- Connects six motor coils and three position sensors to the customer's socket. 20,000 a year.
- Datum: motor axis. The circuit lies on film, with 0.5 mm from there to the winding.
- Passes a 9.2 mm shoulder on the axis, and three 1.2 mm pegs on a 10.8 mm circle from 40°. Covers the three M2 screw holes that come through the flange under the film, on a 16 mm circle from 0°.
- Twelve 0.5 mm terminal pins at radius 12.29 mm, 20° each side of 40°, 100° and so on. They also locate the sensors, which should stay within 4 electrical degrees; there are four pole pairs.
- Sensors, 2.4 × 2.9 mm, at radius 13.6 mm and 100°, 130° and 160°.
- Body diameter 32 mm; the lead leaves at 180°.
- Socket 95 mm from the axis: 11 contacts at 1.0 mm pitch, 0.3 mm thick including a separate 0.1 mm stiffener.
- Three phases at 1.1 A continuous, 2.4 A at the start, on two contacts each; five sensor lines, on one each.

Copper-clad polyimide, etched and cut in one piece, makes ring, lead and contact end without a joint. It is 0.2 mm thick, which suits the socket once the stiffener is on and leaves 0.3 mm to the winding.

The ring is 31.8 mm outside, just inside the body, and its 9.5 mm bore clears the shoulder. Notches 1.5 mm wide clear the pegs. The pin holes are 0.7 mm: 0.1 mm of play at radius 12.29 mm turns the sensors by 0.47°, or 1.9 electrical degrees.

The tail is 7 mm wide, for three 1.1 mm phase tracks and five fine ones. In 35 µm copper a phase track adds about 0.04 Ω. The tail ends 108.5 mm from the axis, which leaves 13.5 mm for insertion and slack.

The tip widens over 3 mm to 12 mm, one pitch more than the contacts need, and is 9 mm long. The tail's corners are rounded to 0.5 mm.

CAD program (CadQuery, mm):

```python
"""Flex circuit. Ring, tail and contact tip in one film; the tail leaves toward -x. The pins clock it, and its sensors, to the teeth."""

import math
import cadquery as cq

PEG_HOLE_D = 1.4
PEG_CIRCLE = 10.8
PEG_COUNT = 3
SHOULDER_D = 9.2  # the stator stops on it
TEETH = 6
TOOTH_ANGLE = 40  # the first tooth, and the first peg under it
SHOE_R = 11.4  # to the underside of the pole shoes
WALL = 0.8
LINER_PLAY = 0.1  # to the core, a side; the varnish fills it
CHEEK_R = SHOE_R - LINER_PLAY  # to its outer face
INSULATOR_BORE = SHOULDER_D + 0.3
PIN_D = 0.5
PIN_SPAN = 8.4  # between the two of one coil
LEDGE_W = PIN_D + 2 * WALL
LEDGE_R = CHEEK_R - WALL + LEDGE_W / 2  # to its middle
FLEX_T = 0.2
FLEX_D = 31.8
FLEX_BORE = INSULATOR_BORE
FLEX_PIN_HOLE = PIN_D + 0.2  # plated
FLEX_NOTCH_W = PEG_HOLE_D + 0.1
FLEX_CORNER = 0.5
TAIL_W = 7
TAIL_END = 108.5  # from the axis
CONTACTS = 11  # the tip fits an 11-way FPC socket, pitch 1.0, for 0.3 thick
CONTACT_PITCH = 1
TIP_W = (CONTACTS + 1) * CONTACT_PITCH
TIP_L = 9
TIP_TAPER = 3
TOOTH_ANGLES = [TOOTH_ANGLE + k * 360 / TEETH for k in range(TEETH)]
PIN_R = math.hypot(LEDGE_R, PIN_SPAN / 2)
PIN_ANGLE = math.degrees(math.atan2(PIN_SPAN / 2, LEDGE_R))  # to each side of its tooth
PIN_ANGLES = [a + side * PIN_ANGLE for a in TOOTH_ANGLES for side in (-1, 1)]


def polar(r, angle):
    return r * math.cos(math.radians(angle)), r * math.sin(math.radians(angle))


def pin_places(turned=0):
    """Where the terminal pins stand, seen from a piece that is turned so far."""
    return [polar(PIN_R, a - turned) for a in PIN_ANGLES]


def flex_ring():
    """The ring on the flange's back: clear of the tube and the pegs, and closed over the screw holes."""
    return (
        cq.Workplane("XY")
        .circle(FLEX_D / 2)
        .circle(FLEX_BORE / 2)
        .extrude(FLEX_T)
        .polarArray(PEG_CIRCLE / 2 - FLEX_NOTCH_W / 2, TOOTH_ANGLE, 360, PEG_COUNT)
        .slot2D(2 * FLEX_NOTCH_W, FLEX_NOTCH_W)
        .cutThruAll()
    )


root, shoulder = -FLEX_D / 3, -TAIL_END + TIP_L
half = [(root, TAIL_W / 2), (shoulder + TIP_TAPER, TAIL_W / 2), (shoulder, TIP_W / 2), (-TAIL_END, TIP_W / 2)]
tail = (
    cq.Workplane("XY")
    .polyline(half + [(x, -y) for x, y in reversed(half)])
    .close()
    .extrude(FLEX_T)
)

flex = (
    flex_ring()
    .union(tail)
    .edges("|Z")
    .filter(lambda e: e.Center().x < root)
    .fillet(FLEX_CORNER)
)
pin_holes = cq.Workplane("XY").pushPoints(pin_places()).circle(FLEX_PIN_HOLE / 2).extrude(FLEX_T)

result = flex.cut(pin_holes)
```
